Inside a crawler's pan housing, a double row bearing sits in a bore that is open downward. Something has to keep its outer ring from dropping out.

All positions are from the pan axis, y forward. The outer ring is 47 mm across and ends flush with the boss round it, which is 60 mm wide and runs from y = -29 to 34. The inner ring is 29 mm across and turns, as does a 32 mm collar just below. Four M3 pillars screw up into the boss at (±24, 27.5) and (±15, -25); they also carry the pan motor, so they need a firm seat.

The housing's front wall is at y = 34, and a circuit board's edge is at y = -31. When the crawler drops off a step, the head presses down on the ring with about 350 N. The room is dry. Yearly need: 15.

The pillars are there anyway, so the retainer is a flat plate clamped under their feet, with no screws of its own. It is laser cut from 2 mm stainless 304.

The hole is 41 mm. That covers the outer ring by 3 mm all round and leaves 4.5 mm to the turning collar. The outline is 60 × 63.5 mm, from y = -30 to 33.5, inside the front wall and the board's edge.

The four holes are 3.4 mm, so the pillars set their own position in the boss.

At 350 N each pillar holds about 88 N. The front ones are 14.5 mm from where the ring presses. Over a strip some 20 mm wide that bends the plate to 88 × 14.5 / 13.3 = 96 MPa, about half of what 304 stands before it yields.

The part in FreeCAD (millimetres):

```python
"""Bearing plate."""

import FreeCAD as App
import Part
from FreeCAD import Vector

CLEAR = {3: 3.4, 4: 4.5, 5: 5.5, 6: 6.6, 8: 9, 10: 10.5}  # ISO 273 clearance holes
PAN_REAR = -84
PAN_FRONT = 46
PAN_MID = (PAN_FRONT + PAN_REAR) / 2
PAN_ROOM = (104, 106)
PAN_BOSS_W, PAN_BOSS_REAR, PAN_BOSS_FRONT = 60, -29, PAN_MID + PAN_ROOM[1] / 2  # the bearing's boss grows out of the front wall
PAN_BEARING = (20, 47, 20.6)
PLATE_T = 2
PAN_POSTS = [(s * x, y) for s in (-1, 1) for x, y in ((24, 27.5), (15, -25))]


def make_bearing_plate():
    """It holds the pan bearing's outer ring in its seat."""
    length = PAN_BOSS_FRONT - PAN_BOSS_REAR + 0.5
    plate = Part.makeBox(PAN_BOSS_W, length, PLATE_T, Vector(-PAN_BOSS_W / 2, PAN_BOSS_REAR - 1, 0))
    plate = plate.makeFillet(3, [e for e in plate.Edges if e.BoundBox.ZLength > PLATE_T / 2])
    holes = [Part.makeCylinder(PAN_BEARING[1] / 2 - 3, PLATE_T + 2, Vector(0, 0, -1))]
    for x, y in PAN_POSTS:
        holes.append(Part.makeCylinder(CLEAR[3] / 2, PLATE_T + 2, Vector(x, y, -1)))
    return plate.cut(holes)


result = make_bearing_plate()
Part.show(result)
```
